Inside a filter housing, this plate presses on a carbon cassette's upper gasket and carries the fan that draws air through it. From the fan's axis at the plate's underside (x forward, y sideways), it rests on six posts with M4 threads at (±155, ±150) and (0, ±246); the foam gasket below, 270 x 470 mm outside and 15 mm wide, is squeezed from 6 to 3.8 mm, with a push-back not yet measured; and above, a fan inlet ring 164 mm across, its rounded mouth 132 mm wide, needs three M4 threads on a 150 mm circle, while a fan support needs four at (±25, ±122), together weighing about 15 N. A mains cover stands 182 mm behind, and once a year the plate comes out through a 600 x 455 mm opening above; 400 are needed a year.

The deck has to stay flat between its posts, or the gasket loses its seal. It is a pan of 1.9 mm galvanised DX51D steel, 340 x 530 mm, with walls 16 mm high turned up on all four sides as stiffeners. No bend, hole or nut lies over the gasket. How far it bows under the foam must be tried on the first unit.

The size covers all six posts, leaves 12 mm to the mains cover and passes the opening above. Six 5 mm holes let the post screws through, and the posts, not the screws' torque, set the gasket's height.

A 134 mm hole clears the inlet ring's rounded mouth by 1 mm all round. Seven 5.4 mm holes take M4 clinch nuts for ring and fan support, so both can be screwed on from above. Laser cutting and four bends make the part, and the zinc spares it a coat.

The model, in FreeCAD:

```python
"""Fan deck."""

from math import cos, radians, sin

import FreeCAD as App
import Part
from FreeCAD import Vector

DECK_T = 1.9
RELIEF, SEAM = 0.6, 0.5  # gaps at the folded corners, which stay open
CLINCH_HOLE = {3: 4.2, 4: 5.4, 6: 8.7}
POST_PITCH = (310, 300)
END_POST_Y = 246
DECK_L, DECK_W, DECK_H, DECK_EYE = 340, 530, 16, 134
RING_PCD = 150
BRIDGE_SCREWS = (50, 244)
SIDES = (-1, 1)


def grid(x_pitch, y_pitch):
    return [(i * x_pitch / 2, j * y_pitch / 2) for i in SIDES for j in SIDES]


POSTS = grid(*POST_PITCH) + [(0, s * END_POST_Y) for s in SIDES]  # about the filter's middle
RING_SCREWS = [(RING_PCD / 2 * cos(radians(a)), RING_PCD / 2 * sin(radians(a))) for a in (0, 120, 240)]


def folded(reach, height, bend_width, wall_width, t):
    """A wall with its bend, its outside at x = reach; above the corner relief it is wall_width wide."""
    radius = round(t, 1)
    bend = t + radius
    foot = bend + RELIEF
    x, y = reach - bend, -bend_width / 2

    def on_bend(r):
        return Vector(x + r * sin(radians(45)), y, bend - r * cos(radians(45)))

    outer = [Vector(x, y, 0), Vector(reach, y, bend)]
    top = [Vector(reach, y, height), Vector(reach - t, y, height)]
    inner = [Vector(reach - t, y, bend), Vector(x, y, t)]
    section = Part.Wire([
        Part.Arc(outer[0], on_bend(bend), outer[1]).toShape(),
        Part.LineSegment(outer[1], top[0]).toShape(),
        Part.LineSegment(top[0], top[1]).toShape(),
        Part.LineSegment(top[1], inner[0]).toShape(),
        Part.Arc(inner[0], on_bend(radius), inner[1]).toShape(),
        Part.LineSegment(inner[1], outer[0]).toShape(),
    ])
    wall = Part.Face(section).extrude(Vector(0, bend_width, 0))
    flap = Part.makeBox(t, wall_width, height - foot, Vector(reach - t, -wall_width / 2, foot))
    return wall.fuse(flap).removeSplitter()


def pan(length, width, height, t):
    """A sheet with four walls folded up; the side walls close over the end walls."""
    bend = t + round(t, 1)
    flat_l, flat_w = length - 2 * bend, width - 2 * bend
    floor = Part.makeBox(flat_l, flat_w, t, Vector(-flat_l / 2, -flat_w / 2, 0))
    end_wall = folded(length / 2, height, flat_w, width - 2 * (t + SEAM), t)
    side_wall = folded(width / 2, height, flat_l, length, t)
    origin, up = Vector(0, 0, 0), Vector(0, 0, 1)
    walls = [end_wall.rotated(origin, up, a) for a in (0, 180)]
    walls += [side_wall.rotated(origin, up, a) for a in (90, 270)]
    return floor.multiFuse(walls).removeSplitter()


def hole(x, y, radius):
    return Part.makeCylinder(radius, DECK_T + 2, Vector(x, y, -1))


holes = [hole(0, 0, DECK_EYE / 2)]
holes += [hole(x, y, 2.5) for x, y in POSTS]
holes += [hole(x, y, CLINCH_HOLE[4] / 2) for x, y in RING_SCREWS + grid(*BRIDGE_SCREWS)]
deck = pan(DECK_L, DECK_W, DECK_H, DECK_T).cut(holes)

result = deck
Part.show(result)
```
